The toy's face is drawn in light: LEDs on a board, a film mask in front. Your part keeps each light to its own feature, and carries board, film and part of the window's load.

Datum: centre of the board's front face; x sideways, y up, forward positive. Mask openings: brows (±9.3, 12.8), 6.4 x 3; eyes (±9.3, 5.3), 6 across; cheeks (±10, -2.3), 3 across; smile and frown strokes 4.4 x 3 at (±10, -8) and (±10, -13); mouth (0, -10.6), 9 x 3.6, lit by two LEDs. A chip sits on the board above the mouth. The board's screw holes are at (±17, -2). All screws are thread-forming, 2 x 6 mm.

Shell posts end at (±22.3, -20.5), 2 mm forward, and at (0, 33.6), 3.4 mm back. Window studs, 3.8 mm thick, end at the same depths, at (±20.3, -16.4) and (±23, -11), and at (±5.6, 32.4). A 50 N thumb on the window may arrive through them. 100,000 a year.

Light control wants opaque walls between LEDs, and the studs want a stiff backing. One white ABS moulding gives both.

The crate is 30.4 x 34.6 mm and 5.3 mm deep, with eleven light cells and a larger one for the chip. Walls between cells are about 1 mm. White walls reflect light towards the film, which lies on the front edges. The mouth's two LEDs light the same opening, so they share one cell of 11 x 11.2 mm. A wall between them, right up to the film, would leave a dim bar about 0.9 mm wide down the middle of the mouth. Every cell draws forward, so no side movement is needed.

Three arms, 2 mm thick, reach the shell's posts. The two lower ones spread under four studs as well as their screws. The upper one is 6 mm wide and steps back to the third post, where a head 15 mm wide covers the last two studs. A push on the window therefore goes through the arms to three screws, about 17 N each if shared evenly.

Bosses as deep as the crate take the board's screws.

The part in CadQuery (millimetres):

```python
"""Light baffle, drawn from the brief's datum.

FACE_X, FACE_Z, WINDOW_TABS and BAFFLE_POSTS are in the frame of the toy's body: x rearward, y sideways, z up.
The datum lies there at x = FACE_X, y = 0, z = FACE_Z.
"""

import math
import cadquery as cq

BOTH = (-1, 1)
DRAFT = 0.6
FIT = 0.1  # keeps the corner radius of the screw bosses under half their width
PILOT_D = 1.6
CLEAR_D = 2.3
BOSS_D = 4.2
WINDOW_TABS = [(s * y, z) for y, z in ((23, 57), (5.6, 100.4), (20.3, 51.6)) for s in BOTH]
WINDOW_TAB_D = 3.8
FACE_X = -20.2
FACE_Z = 68
BAFFLE_DEPTH = 5.3
BAFFLE_ARM_W = 6
BAFFLE_ARM_T = 2
FACE_CELLS = {"brow": (9.7, 13.4, 8.6, 4.6), "eye": (9.7, 6, 8.6, 8), "cheek": (9.7, -1.5, 8.6, 4.8), "smile": (10.3, -7.5, 7.4, 5),
              "frown": (10.3, -13.7, 7.4, 5)}  # x, y, width and height of the cells on one side
MOUTH_CELL = (0, -10.6, 11, 11.2)  # both LEDs of the mouth share it, so that no wall shades the opening
CHIP_CELL = (0, 5.9, 8.6, 19.6)
CRATE_W, CRATE_H = 30.4, 34.6
FACE_SCREWS = [(s * 17, -2) for s in BOTH]
BAFFLE_POSTS = [*((FACE_X - BAFFLE_ARM_T, s * 22.3, 47.5) for s in BOTH), (-16.8, 0, 101.6)]


def slope(degrees):
    return math.tan(math.radians(degrees))


def tray(w, h, r, z0, z1, draft=DRAFT, at=(0, 0)):
    """A block or pocket along Z with round corners, which is w by h at z0 and widens towards z1."""
    grow = abs(z1 - z0) * slope(draft)
    sections = []
    for z, g in ((z0, 0), (z1, grow)):
        section = cq.Sketch().rect(w + 2 * g, h + 2 * g)
        if r:
            section = section.vertices().fillet(r + g).reset()
        sections.append(section.moved(cq.Location((*at, z))))
    return cq.Workplane("XY").placeSketch(*sections).loft(ruled=True)


def hull(circles):
    """The outline drawn round circles (x, y, radius): the first is the largest, and the others stand out from it."""
    (x0, y0, r0), *others = circles
    outline = cq.Sketch()
    for x, y, r in circles:
        outline = outline.push([(x, y)]).circle(r).reset()
    for x, y, r in others:
        way = math.atan2(y - y0, x - x0)
        turn = math.acos((r0 - r) / math.hypot(x - x0, y - y0))
        left, right = ((math.cos(way + s * turn), math.sin(way + s * turn)) for s in (1, -1))
        points = [(cx + side[0] * cr, cy + side[1] * cr)
                  for cx, cy, cr, side in ((x0, y0, r0, right), (x, y, r, right), (x, y, r, left), (x0, y0, r, left))]
        outline = outline.polygon([*points, points[0]])
    return outline.clean()


(_, post_y, post_z), (top_x, _, top_z) = BAFFLE_POSTS[1:]
stud_y, stud_z = WINDOW_TABS[1]
step, head = FACE_X - top_x, top_z - FACE_Z

baffle = tray(CRATE_W, CRATE_H, 1.5, 0, BAFFLE_DEPTH, -DRAFT)
baffle = baffle.union(tray(2 * FACE_SCREWS[1][0] + BOSS_D, BOSS_D, BOSS_D / 2 - FIT, BAFFLE_DEPTH, 0, at=(0, FACE_SCREWS[1][1])))

# lower arms, which also hold the window in by its studs
for s in BOTH:
    outline = hull([(s * (CRATE_W / 2 + 2), 2.5 - CRATE_H / 2, 4), (s * post_y, post_z - FACE_Z, 2.8), (s * stud_y, stud_z - FACE_Z, 2)])
    baffle = baffle.union(cq.Workplane("XY").placeSketch(outline).extrude(BAFFLE_ARM_T))

# upper arm, stepped back to the third post
upper_arm = (
    cq.Workplane("YZ")
    .polyline([(CRATE_H / 2 - 1, 0), (head - 7.9, 0), (head - 3.9, step - BAFFLE_ARM_T), (head, step - BAFFLE_ARM_T),
               (head, step), (head - 3.1, step), (head - 7.1, BAFFLE_ARM_T), (CRATE_H / 2 - 1, BAFFLE_ARM_T)])
    .close()
    .extrude(BAFFLE_ARM_W / 2, both=True)
)
upper_plate = (
    cq.Workplane("XY", origin=(0, head - 0.2, step - BAFFLE_ARM_T))
    .rect(2 * WINDOW_TABS[3][0] + WINDOW_TAB_D, 5.8)
    .extrude(BAFFLE_ARM_T)
    .edges("|Z")
    .fillet(1.5)
)
baffle = baffle.union(upper_arm).union(upper_plate)

cells = [CHIP_CELL, MOUTH_CELL, *((s * x, y, w, h) for x, y, w, h in FACE_CELLS.values() for s in BOTH)]
for x, y, w, h in cells:
    baffle = baffle.cut(tray(w, h, 0, 0, BAFFLE_DEPTH, at=(x, y)))

# drafted holes for thread-forming screws, which have their size 2 mm in
pilots = (
    cq.Workplane("XY")
    .pushPoints(FACE_SCREWS)
    .circle(PILOT_D / 2 + 2 * slope(DRAFT))
    .extrude(BAFFLE_DEPTH, taper=DRAFT)
)
post_holes = (
    cq.Workplane("XY")
    .pushPoints([(y, z - FACE_Z) for _, y, z in BAFFLE_POSTS])
    .circle(CLEAR_D / 2)
    .extrude(2 * BAFFLE_DEPTH, both=True)
)
result = baffle.cut(pilots).cut(post_holes)
```
